This is the base of a pull-out 1U fibre splice drawer, 4,000 a year, sliding indoors between housing walls 435 mm apart; x counts from the centreline, y forward from its rear face, z up from its underside. At the rear it rides on guides 8 mm high, centred at z 13, that project 8 mm from each wall; a front plate with its rear face at y 230 and a 1 mm inside bend along its foot is held by M4 screws at x ±205, z 10, between adapters that reach x ±194.5 and latches that come down to z 18. A cable gland (22.5 mm thread, 27 mm locknut) passes the rear at x -127.5 and a second one can be added at x 127.5, some sites needing a larger entry at either place, and cables up to 20 mm with fitted connectors drop in at x ±177.5; the loads are 50 N rearward at a gland and 40 N forward at one screw.

Steel DC01, 1.5 mm, punched on a turret, folded and powder coated, needs no dedicated press die at 4,000 a year. The floor ends at y 229, clear of the front plate's bend. Two tabs, 14 mm wide and 17 mm high, stand between adapters and latches. Their 5.4 mm holes take M4 clinch nuts with 7 mm from the hole's centre to the tab's sides and top. With 40 N on one screw a tab sees 40 x 10 / (14 x 1.5² / 6) = 76 MPa.

The rear wall's ends are forked, with a 9 mm gap for the 8 mm guide. Gland holes of 23 mm sit at z 18, so that the locknut's corners clear the floor by 0.9 mm. Slits with 2 mm bridges let each field be broken out. Held only at its foot, the field sees 50 x 18 / (44 x 1.5² / 6) = 55 MPa. U-slots 23 mm wide take the ready-made cables, and a 30 x 5 mm floor slot in front of each takes a clamp screw. Side flanges 7.5 mm high stiffen the floor and stay under the guides.

The part in CadQuery (millimetres):

```python
"""Tray."""

import math

import cadquery as cq

TRAY_T, PLATE_T = 1.5, 1  # each is bent with an inside radius of its thickness
SETBACK = 2 * TRAY_T
WIDTH, DEPTH = 432, 230  # slides in the housing of an IEC 60297 1U box
SIDE_H, SIDE_FROM, SIDE_TO = 7.5, 4, 222
FLOOR_X, FLOOR_Y = WIDTH / 2 - 4, DEPTH - PLATE_T  # floor at the corner reliefs, and its front edge
WALL_H, WALL_X, FORK_X = 39, 207, 216.5
FORK_Z = (3.5, 8.5, 17.5, 22)  # lower and upper prong
U_X, U_W, U_Z, U_R = 177.5, 23, 7, 2
GLAND_X, GLAND_Z, GLAND_HOLE = 127.5, 18, 23  # PG16, DIN 40430, with room for the powder
FIELD_X, FIELD_H, SLIT, SLIT_END = (102.5, 148), 34.5, 1.5, 4.5
BRIDGE, BRIDGE_X, BRIDGE_Z = 2, (112, 139), 23
TAB_X, TAB_H, RELIEF_W, RELIEF_Y = 198, 17, 2.5, 220
END_X = 206
SCREW_Z = 11
SCREW_X = (TAB_X + FLOOR_X) / 2  # each clinch nut has 7 of sheet to the sides and the top of its tab
CLINCH_HOLE = 5.4
FLOOR_HOLE, FLOOR_HOLE_Y = 4.8, 208
SLOT_L, SLOT_W, SLOT_Y = 30, 5, 30
SIGNS = (1, -1)
WALL_END = [(FLOOR_X, FORK_Z[0]), (FORK_X, FORK_Z[0], 1), (FORK_X, FORK_Z[1], 1.5), (WALL_X, FORK_Z[1], 4), (WALL_X, FORK_Z[2], 4),
            (FORK_X, FORK_Z[2], 1.5), (FORK_X, FORK_Z[3], 1.5), (WALL_X, FORK_Z[3], 0.5), (WALL_X, WALL_H, 2.5)]
U_SLOT = [(U_X + U_W / 2, WALL_H, U_R), (U_X + U_W / 2, U_Z, 11), (U_X - U_W / 2, U_Z, 11), (U_X - U_W / 2, WALL_H, U_R)]
TOP_SLITS = [(FIELD_X[0] - SLIT / 2, BRIDGE_X[0] - BRIDGE / 2), (BRIDGE_X[0] + BRIDGE / 2, BRIDGE_X[1] - BRIDGE / 2),
             (BRIDGE_X[1] + BRIDGE / 2, FIELD_X[1] + SLIT / 2)]
SIDE_SLITS = [(FIELD_X[0], 0, FIELD_H), (FIELD_X[1], 0, BRIDGE_Z - BRIDGE / 2), (FIELD_X[1], BRIDGE_Z + BRIDGE / 2, FIELD_H)]


def mirrored(corners):
    """A whole outline from its right half."""
    return corners + [(-x, *rest) for x, *rest in reversed(corners)]


def outline(corners):
    """A sketch from corners (x, y) or (x, y, radius)."""
    points = [c[:2] for c in corners]
    sketch = cq.Sketch().polygon(points + points[:1])
    for x, y, radius in (c for c in corners if len(c) == 3):
        sketch = sketch.vertices(cq.selectors.NearestToPointSelector((x, y, 0))).fillet(radius).reset()
    return sketch


def flange(length, height, t):
    """A bend along y with its upright leg; the outer faces lie on x = 0 and z = 0, the sheet comes from -x."""
    k = math.sqrt(0.5)
    leg = (
        cq.Workplane("XZ")
        .moveTo(-2 * t, 0)
        .threePointArc((-2 * t + 2 * t * k, 2 * t - 2 * t * k), (0, 2 * t))
        .lineTo(-t, 2 * t)
        .threePointArc((-2 * t + t * k, 2 * t - t * k), (-2 * t, t))
        .close()
        .extrude(length / 2, both=True)
    )
    if height > 2 * t:
        upright = cq.Workplane().box(t, length, height - 2 * t, centered=(False, True, False))
        leg = leg.union(upright.translate((-t, 0, 2 * t)))
    return leg


side, tangent = WIDTH / 2 - SETBACK, DEPTH - SETBACK

# floor
tray = (
    cq.Workplane()
    .polyline(mirrored([(FLOOR_X, SETBACK), (FLOOR_X, SIDE_FROM), (side, SIDE_FROM), (side, SIDE_TO), (FLOOR_X, SIDE_TO),
                        (FLOOR_X, tangent), (TAB_X, tangent), (TAB_X, RELIEF_Y), (TAB_X - RELIEF_W, RELIEF_Y), (TAB_X - RELIEF_W, FLOOR_Y)]))
    .close()
    .pushPoints([(s * END_X, FLOOR_HOLE_Y) for s in SIGNS])
    .circle(FLOOR_HOLE / 2)
    .pushPoints([(s * U_X, SLOT_Y) for s in SIGNS])  # for the screw of a cable clamp in front of each U-slot
    .slot2D(SLOT_L, SLOT_W, 90)
    .extrude(TRAY_T)
)
tray = tray.union(flange(2 * FLOOR_X, SETBACK, TRAY_T).rotate((0, 0, 0), (0, 0, 1), -90))

# rear wall
wall = (
    outline(mirrored([(FLOOR_X, SETBACK), *WALL_END, *U_SLOT]))
    .push([(s * GLAND_X, GLAND_Z) for s in SIGNS])
    .circle(GLAND_HOLE / 2, mode="s")
    .reset()
)
tray = tray.union(cq.Workplane("XZ").placeSketch(wall).extrude(-TRAY_T))

# slits round the break-out fields
slits = [((x0 + x1) / 2, FIELD_H, x1 - x0, SLIT) for x0, x1 in TOP_SLITS]
slits += [(x, (z0 + z1) / 2, SLIT, z1 - z0) for x, z0, z1 in SIDE_SLITS]
for x, z, width, height in slits:
    tray = tray.cut(cq.Workplane("XZ").pushPoints([(s * x, z) for s in SIGNS]).rect(width, height).extrude(-SLIT_END))

# side flanges and front tabs
side_flange = flange(SIDE_TO - SIDE_FROM, SIDE_H, TRAY_T)
front_tab = flange(FLOOR_X - TAB_X, TAB_H, TRAY_T).rotate((0, 0, 0), (0, 0, 1), 90)
for s in SIGNS:
    tray = tray.union(
        side_flange.rotate((0, 0, 0), (0, 0, 1), 90 - 90 * s).translate((s * WIDTH / 2, (SIDE_FROM + SIDE_TO) / 2, 0))
    )
    tray = tray.union(front_tab.translate((s * SCREW_X, DEPTH, 0)))
tray = tray.cut(
    cq.Workplane("XZ", origin=(0, DEPTH, 0))
    .pushPoints([(s * SCREW_X, SCREW_Z - PLATE_T) for s in SIGNS])
    .circle(CLINCH_HOLE / 2)
    .extrude(TRAY_T)
)

result = tray
```
